Design the fixed axle end on which a cable reel's drum turns. One sits inside each side plate, so we need 200 a year, all alike.

Distances are from the plate's inner face. The plate, 4.76 mm thick, has four countersunk holes for M4 x 10 screws on a 29 mm circle. The drum's bearing is a 6003, 17 x 35 x 10, with its inner ring from 8 to 18 mm. The drum should have a little end play. On one side a gear with a 46 mm bore turns from 3.2 mm on, and the drum's hub begins at 7.2 mm. Through the middle, a slip ring's 7.8 mm stub reaches in from the drum to 16 mm and is gripped by a 10 mm rubber sleeve. Its 1.5 mm lead must get out sideways along the plate.

When the crew cranks against a stuck cable, the bearing carries up to 2.9 kN. The reel works in the rain.

Four screws on a 29 mm circle ask for a flange. Mine is 38 mm across and 6 mm thick: it clears the gear's bore by 4 mm and the hub by 1.2, and gives the M4 screws 5.2 mm of thread.

A 22 mm shoulder ends at 7.4 mm, 0.6 short of the bearing, which gives the drum its end play. The journal is 16.98 mm, so the ring slides on by hand, and runs to 22 mm. The 10 mm bore takes the sleeve. A slot 4.2 wide and 4 deep across the flange's back lets the lead out.

With 2.9 kN at the bearing's middle, 5.6 mm from the shoulder, the hollow journal sees 16 N m on 425 mm³, or 38 MPa. So strength does not choose the steel. Stainless 303 does not rust under the bearing and turns freely from bar. It is passivated.

The part in CadQuery (millimetres):

```python
"""Stub axle. z = 0 bears on the side plate, and the axle reaches into the drum toward -z; the slip ring's lead comes out through the flange"""

import cadquery as cq

BEARING = {"608": (8, 22, 7), "6003": (17, 35, 10), "6804": (20, 32, 7), "684": (4, 9, 4), "6903": (17, 30, 7)}  # stainless, with two seals
AXLE_FLANGE_D = 38
STUB_PCD, STUB_FLANGE, STUB_SHOULDER, STUB_L, STUB_BORE, END_PLAY = 29, 6, 8, 22, 10, 0.6

r = BEARING["6003"][0] / 2 - 0.01
stub = (
    cq.Workplane("XZ")
    .polyline([
        (STUB_BORE / 2, 0),
        (AXLE_FLANGE_D / 2, 0),
        (AXLE_FLANGE_D / 2, -STUB_FLANGE),
        (11, -STUB_FLANGE),
        (11, END_PLAY - STUB_SHOULDER),
        (r, END_PLAY - STUB_SHOULDER),
        (r, -STUB_L),
        (STUB_BORE / 2, -STUB_L),
    ])
    .close()
    .revolve(360, (0, 0, 0), (0, 1, 0))
)
stub = stub.edges(cq.selectors.RadiusNthSelector(-1)).chamfer(0.4)
stub = stub.faces("<Z").edges(cq.selectors.RadiusNthSelector(-1)).chamfer(0.6)
stub = stub.faces("<Z").edges(cq.selectors.RadiusNthSelector(0)).chamfer(0.3)

screw_holes = cq.Workplane("XY").polarArray(STUB_PCD / 2, 0, 360, 4).circle(4 / 2).extrude(-STUB_FLANGE)
lead_slot = (
    cq.Workplane("XY")
    .box(AXLE_FLANGE_D, 4.2, 4, centered=(False, True, False))
    .translate((0, 0, -4))
    .rotate((0, 0, 0), (0, 0, 1), 135)
)

result = stub.cut(screw_holes).cut(lead_slot)
```
